- Clockwise propeller, seen from above, for a 10-inch quadcopter.
- Must give at least 23 N at 13,000 rpm, from a motor that has 0.6 N m for short bursts.
- Bursts reach 38 N.
- Sits on a serrated metal seat, 15 mm across. The motor's top, 37.3 mm across, lies only 0.5 mm below that seat.
- A 5 mm shaft passes through. Its M5 thread runs from 6 to 16 mm above the seat, for a nut 7 mm high with an 11.8 mm flange.
- Meets grass, grit and sun; pilots replace it often, so it must be cheap.
- 4,000 a year.

A cheap part with curved blades, 4,000 times a year, pays for a mould. Glass-filled nylon is stiff enough for thin blades. The bore is drilled to 5.05 mm after moulding, so that it runs true.

Three blades with 127 mm pitch should give 27 N at 13,000 rpm; two would give about 18 N. The chord is widest, about 25.5 mm, near 39 mm radius. Thickness falls from 3.8 mm at the root to 1.1 mm at the tip. At 13,000 rpm a blade of 4.3 g centred at 57 mm pulls with 450 N, or 11 MPa over the 40 mm² near its root. Thrust bends the root harder than that, so the 38 N burst is still to be tested.

Inside about 38 mm radius the blade lies flatter than the true helix. At 16 mm a true helix would put the trailing edge about 6 mm below the seat, into the motor.

The hub is 18 mm across and 8 mm high, so the nut gets its full thread. Pockets from both faces leave walls of about 2 mm round them. Behind each blade, between two pockets, the hub stays solid for about 4 mm. It cools last there and can sink, so the mould must be fed at the hub and held under pressure until these spots have set.

The model, in CadQuery:

```python
"""Propeller CW."""

import math
import cadquery as cq

PROP_D, PROP_PITCH, BLADES = 254, 127, 3
HUB_D, HUB_H, HUB_BORE, HUB_WEB = 18, 8, 5.05, 2
POCKET_AT, POCKET_W, POCKET_ARC = 5.6, 2.2, 50
BLADE_LAND, BLADE_TIP_R = 0.7, 5
BLADE_ROWS = [(5.5, 6.4, -6.2, 3.8), (16, 8.6, -7.8, 3.4), (27, 10.4, -9.8, 3), (39, 11.6, -11.1, 2.6), (50, 12.2, -10.1, 2.3), (61, 12.4, -8.6, 2.1), (72, 12.2, -7.3, 1.9),
              (83, 11.7, -6, 1.8), (94, 10.7, -4.8, 1.6), (105, 9.2, -3.6, 1.4), (116, 7.1, -2.4, 1.2), (PROP_D / 2, 4, -1.3, 1.1)]
BLADE_HUMP = [(0, 0), (0.05, 0.45), (0.15, 0.82), (0.32, 1), (0.55, 0.85), (0.8, 0.43), (1, 0)]  # share of the chord, share of the thickness


def blade_slope(radius):
    """The blade follows the pitch helix, and flattens toward the hub."""
    return min(PROP_PITCH / (2 * math.pi * radius), 0.29 + 0.0065 * radius)


def blade_section(radius, lead, trail, thickness, hand):
    def spot(share, lift):
        y = lead + (trail - lead) * share
        return cq.Vector(radius, hand * y, HUB_H / 2 + y * blade_slope(radius) + lift)

    hump = thickness - BLADE_LAND
    back = [spot(s, BLADE_LAND / 2 + 0.85 * hump * t) for s, t in BLADE_HUMP]
    face = [spot(s, -BLADE_LAND / 2 - 0.15 * hump * t) for s, t in BLADE_HUMP]
    shares = [s for s, _ in BLADE_HUMP]
    return cq.Wire.assembleEdges([
        cq.Edge.makeSpline(back, parameters=shares),
        cq.Edge.makeLine(back[-1], face[-1]),
        cq.Edge.makeSpline(face, parameters=shares),
        cq.Edge.makeLine(face[0], back[0]),
    ])


hand = -1

tip, lead, trail, _ = BLADE_ROWS[-1]
blade = cq.Workplane(obj=cq.Solid.makeLoft([blade_section(*row, hand) for row in BLADE_ROWS]))

# rounds the tip's leading corner
corner = (
    cq.Workplane("XY")
    .polyline([(0, 0), (2 * BLADE_TIP_R, 0), (2 * BLADE_TIP_R, hand * 2 * BLADE_TIP_R), (1.5, hand * 2 * BLADE_TIP_R)])
    .close()
    .extrude(HUB_H)
    .cut(cq.Workplane("XY").circle(BLADE_TIP_R + 0.15).extrude(HUB_H))
    .translate((tip - BLADE_TIP_R - 0.1, hand * (lead - BLADE_TIP_R + 1.4), 0))
)
blade = blade.cut(corner)

prop = cq.Workplane(obj=cq.Solid.makeCone(HUB_D / 2, HUB_D / 2 - 0.1, HUB_H))
for k in range(BLADES):
    prop = prop.union(blade.rotate((0, 0, 0), (0, 0, 1), 360 / BLADES * k))

# cored from both sides, down to a web
depth = (HUB_H - HUB_WEB) / 2
inner, outer = POCKET_AT - POCKET_W / 2, POCKET_AT + POCKET_W / 2
c, s = math.cos(math.radians(POCKET_ARC / 2)), math.sin(math.radians(POCKET_ARC / 2))
end_x, end_y = POCKET_AT * c - POCKET_W / 2 * s, POCKET_AT * s + POCKET_W / 2 * c
pocket = (
    cq.Workplane("XY")
    .moveTo(outer * c, -outer * s)
    .threePointArc((outer, 0), (outer * c, outer * s))
    .threePointArc((end_x, end_y), (inner * c, inner * s))
    .threePointArc((inner, 0), (inner * c, -inner * s))
    .threePointArc((end_x, -end_y), (outer * c, -outer * s))
    .close()
    .extrude(depth)
)
for z in (0, HUB_H - depth):
    for k in range(BLADES):
        prop = prop.cut(pocket.rotate((0, 0, 0), (0, 0, 1), 360 / BLADES * (k + 0.5)).translate((0, 0, z)))

prop = prop.cut(cq.Workplane("XY").circle(HUB_BORE / 2).extrude(HUB_H))

result = prop
```
